We need the rear wall of a drive housing on a pipe-cutting saddle; the control box hangs on its back. Positions are sideways and up from the pipe's axis. Four posts with M6 threads carry it, at (±150, 192) and (±40, 159). A worm reducer bolts to its front at (0, 236), with a 47 mm spigot and four M6 on a 46 mm square, and reacts 12 N m.

The box takes four M5 screws from behind, at ±186, heights 184 and 242. A carrying-handle block takes two M5 at (±63.5, 281), flush at the rear, and brings in 220 N. A cable fitting 17 mm across passes at (156, 214). The housing is 396 wide inside and its roof is at 288, with corners sloped off by 34.8 mm inside, and two bottom guards slope up at 13° to 141 at its sides. A rough casting of 141 radius runs through below, with 28 mm wide ribs to 146 at ±35°. 100 a year.

Everything here meets one plane, so a flat laser-cut plate does the job without a bend. I use 5052, painted like the housing.

The handle screws set the thickness. An M5 countersink is about 2.9 mm deep, so it would break through 2 mm sheet; 4 mm leaves 1.1 mm under it. Each screw brings 110 N. If only that straight 1.1 mm bears, it sees 110/(5 × 1.1) = 20 MPa, and 5052-H32 yields at 160 MPa or more.

The outline stays 0.5 mm inside the housing, and its lower edge slopes with the guards. The arch is cut at 143 mm radius with notches over the ribs, which leaves at least 2 mm for the casting's tolerance. A 47.3 mm hole centres the reducer by its spigot, so its four screws can have 6.6 mm clearance holes.

The box's four holes are sized for clinch nuts, so its screws can be worked from behind with the housing closed. A 20 mm hole clears the cable fitting.

CAD program (CadQuery, mm):

```python
"""Bulkhead. Closes the cover's rear, and carries the reducer and the control box"""

from math import cos, pi, radians, sin, tan
import cadquery as cq

SIDES = (-1, 1)
SHELL_R = 141
CAST_FILLET = 2.5
CAST_PLAY = 2
RAIL_ANGLE = 35
RAIL_W = 28
RAIL_R = 146
DRIVE_Z = 236
REDUCER_SPIGOT = 47
REDUCER_BOLTS = 46
FRAME_POSTS = ((-150, 192), (-40, 159), (40, 159), (150, 192))
SHEET, BEND_R = 2, 2
SETBACK = SHEET + BEND_R
COVER_REAR = -122
COVER_HALF = 200
COVER_TOP = 290
COVER_SLOPE = 36
BULKHEAD_T, SEAM = 4, 0.5
HANDLE_SPAN = 127
HANDLE_BLOCK_T = 12
GUARD_TOP = 141
GUARD_SLOPE = 13
GUARD_W = 104
BOX_SCREW_Y = 186
BOX_SCREW_Z = (184, 242)
DRIVER_SOCKET_Z = 214
GLAND_Y = 156
GLAND_ROOM = 20
CLEARANCE = {3: 3.4, 4: 4.5, 5: 5.5, 6: 6.6, 8: 9}
CLINCH = {3: (4.2, 6.3, 1.5), 4: (5.4, 7.9, 2), 5: (6.4, 8.7, 2)}  # shank, body, height

REDUCER_HOLES = [(u * REDUCER_BOLTS / 2, DRIVE_Z + v * REDUCER_BOLTS / 2) for u in SIDES for v in SIDES]


def under_drive(inward):
    """A point (y, z) on a guard's upper face, that far from its outer edge."""
    return COVER_HALF - SHEET - 1 - inward * cos(radians(GUARD_SLOPE)), GUARD_TOP - inward * sin(radians(GUARD_SLOPE))


HANDLE_BLOCK_Z = COVER_TOP - SHEET - HANDLE_BLOCK_T / 2
HANDLE_FEET = [(s * HANDLE_SPAN / 2, HANDLE_BLOCK_Z - 1) for s in SIDES]
BOX_SCREWS = [(s * BOX_SCREW_Y, z) for s in SIDES for z in BOX_SCREW_Z]

inset = SHEET + SEAM
slope = COVER_SLOPE - inset * (1 - tan(pi / 8))
# the guards come up to its lower edge
edge = [(y, z + SEAM) for y, z in (under_drive(GUARD_W + 10), under_drive(0))]
half = [
    *edge,
    (COVER_HALF - inset, GUARD_TOP + SEAM),
    (COVER_HALF - inset, COVER_TOP - inset - slope),
    (COVER_HALF - inset - slope, COVER_TOP - inset),
]

plate = (
    cq.Workplane("YZ", origin=(COVER_REAR, 0, 0))
    .polyline(half + [(-y, z) for y, z in half[::-1]])
    .close()
    .extrude(BULKHEAD_T)
    .edges("|X")
    .filter(lambda e: e.Center().z > GUARD_TOP + 1)
    .fillet(max(SETBACK - inset, BEND_R))
    .pushPoints([(0, 0)])
    .circle(SHELL_R + CAST_PLAY)
    .cutBlind(BULKHEAD_T)
)

rail = (
    cq.Workplane("XY")
    .box(BULKHEAD_T, RAIL_W + 4 * CAST_PLAY, RAIL_W)
    .edges("|X")
    .fillet(CAST_FILLET)
    .translate((COVER_REAR + BULKHEAD_T / 2, 0, RAIL_R + CAST_PLAY - RAIL_W / 2))
)
for s in SIDES:
    plate = plate.cut(rail.rotate((0, 0, 0), (1, 0, 0), s * RAIL_ANGLE))

plate = (
    plate.pushPoints([*FRAME_POSTS, *REDUCER_HOLES])
    .circle(CLEARANCE[6] / 2)
    .cutBlind(BULKHEAD_T)
    .pushPoints([(0, DRIVE_Z)])
    .circle(REDUCER_SPIGOT / 2 + 0.15)
    .cutBlind(BULKHEAD_T)
    .pushPoints([(GLAND_Y, DRIVER_SOCKET_Z)])
    .circle(GLAND_ROOM / 2)
    .cutBlind(BULKHEAD_T)
    .pushPoints(BOX_SCREWS)
    .circle(CLINCH[5][0] / 2)
    .cutBlind(BULKHEAD_T)
)

# for countersunk screws ISO 10642
rear = cq.Plane(origin=(COVER_REAR, 0, 0), xDir=(0, -1, 0), normal=(-1, 0, 0))
result = (
    plate.copyWorkplane(cq.Workplane(rear))
    .pushPoints(HANDLE_FEET)
    .cskHole(CLEARANCE[5], 2.24 * 5, 90)
)
```
